We trim the bow with buoyant slabs, three alike stacked on the starboard deck, at least 0.3 kg of lift each at 500 m. Origin amidships on the deck, bow −y, starboard −x, in mm.

M6 inserts wait at (−52, −195) and (−110, −110), each under a spacer 30 across and 12 high. Along the centre line lies the gripper's can, 50 across, axis 59 up, ending at y −237. A fitting follows to y −215, then a 6 mm cable. The can's clamp, 68 wide, ends at y −276. A thruster's axis passes over (−185, −190), 104 up, its nose turned 32° toward the centre line; its can is 55 across, and a 120 duct starts 72 behind that point. The stack must end below 100. Sixty slabs a year.

Lift that can be added or taken off in steps makes trimming simple, so each slab is the same and 25 thick. Three on the spacers reach 87. The outline holds about 0.505 litres, and foam of 300 kg/m3 lifts 0.725 kg a litre: 0.37 kg each. It crushes at 7 MPa, against 5 at depth.

The outline is routed to suit its neighbours. The inner edge stands at x −29 beside the gripper's can, 4 mm clear, and moves in to −6 behind its fitting. It steps back to −28 between y −146 and −110. The outer edge runs nearly parallel to the thruster, at least 63 mm from its axis in plan, which leaves water round the can.

Two 7 mm holes pass long M6 bolts through the stack. Each has a recess 20 wide and 9 deep, so that the top slab hides washer and head. Corners are rounded to 10 and the top edge to 4.

The model, in OpenSCAD:

```openscad
/*
Trim slab. x and y are the brief's; z = 0 is the slab's own underside, 12 above the deck for the lowest of the three.
*/

$fn = 96;

SLAB_OUTLINE = [
    [-29, -272], [-29, -205], [-6, -205], [-6, -146], [-28, -146], [-28, -110],
    [-6, -110], [-6, -60], [-130, -60], [-163, -106], [-47, -272]
];
SLAB_T = 25;
SLAB_R = 10;
SLAB_EDGE_R = 4;
SLAB_BOLTS = [[-52, -195], [-110, -110]];
SLAB_SINK = 9;
SLAB_SINK_D = 20;
eps = 0.01;

corner_steps = $fn / 4;
edge_steps = $fn / 8;

function unit(v) = v / norm(v);
function left(v) = [-v[1], v[0]];

// Arc at corner p of a counterclockwise outline, moved inwards by inset.
function corner(before, p, after, r, inset) =
    let (
        u = unit(p - before),
        v = unit(after - p),
        turn = atan2(cross(u, v), u * v),
        side = sign(turn),
        centre = p + side * r * (left(u) + left(v)) / (1 + u * v),
        start = atan2(u[1], u[0]) + 90
    )
    [for (i = [0 : corner_steps])
        let (a = start + turn * i / corner_steps)
        centre - (side * r - inset) * [cos(a), sin(a)]];

// The outline with every corner rounded, moved inwards by inset.
function outline(points, r, inset = 0) =
    let (n = len(points))
    [for (i = [0 : n - 1])
        each corner(points[(i + n - 1) % n], points[i], points[(i + 1) % n], r, inset)];

// A plate with rounded corners and a rounded top edge.
module rounded_plate(points, t, r, edge_r) {
    // [height, inset] of each ring, from the underside up
    levels = concat(
        [[0, 0]],
        [for (i = [0 : edge_steps])
            let (a = 90 * i / edge_steps)
            [t - edge_r + edge_r * sin(a), edge_r * (1 - cos(a))]]
    );
    n = len(points) * (corner_steps + 1);
    last = len(levels) - 1;

    polyhedron(
        points = [for (l = levels) for (p = outline(points, r, l[1])) [p[0], p[1], l[0]]],
        faces = concat(
            [[for (i = [0 : n - 1]) i]],
            [for (k = [0 : last - 1]) for (i = [0 : n - 1])
                let (a = k * n + i, b = k * n + (i + 1) % n)
                each [[a, a + n, b + n], [a, b + n, b]]],
            [[for (i = [n - 1 : -1 : 0]) last * n + i]]
        ),
        convexity = 6
    );
}

module bored(d, depth) {
    translate([0, 0, -depth])
        cylinder(d = d, h = depth + eps);
}

difference() {
    rounded_plate(SLAB_OUTLINE, SLAB_T, SLAB_R, SLAB_EDGE_R);
    for (p = SLAB_BOLTS)
        translate([p[0], p[1], SLAB_T]) {
            bored(SLAB_SINK_D, SLAB_SINK);
            bored(7, SLAB_T + eps);
        }
}
```
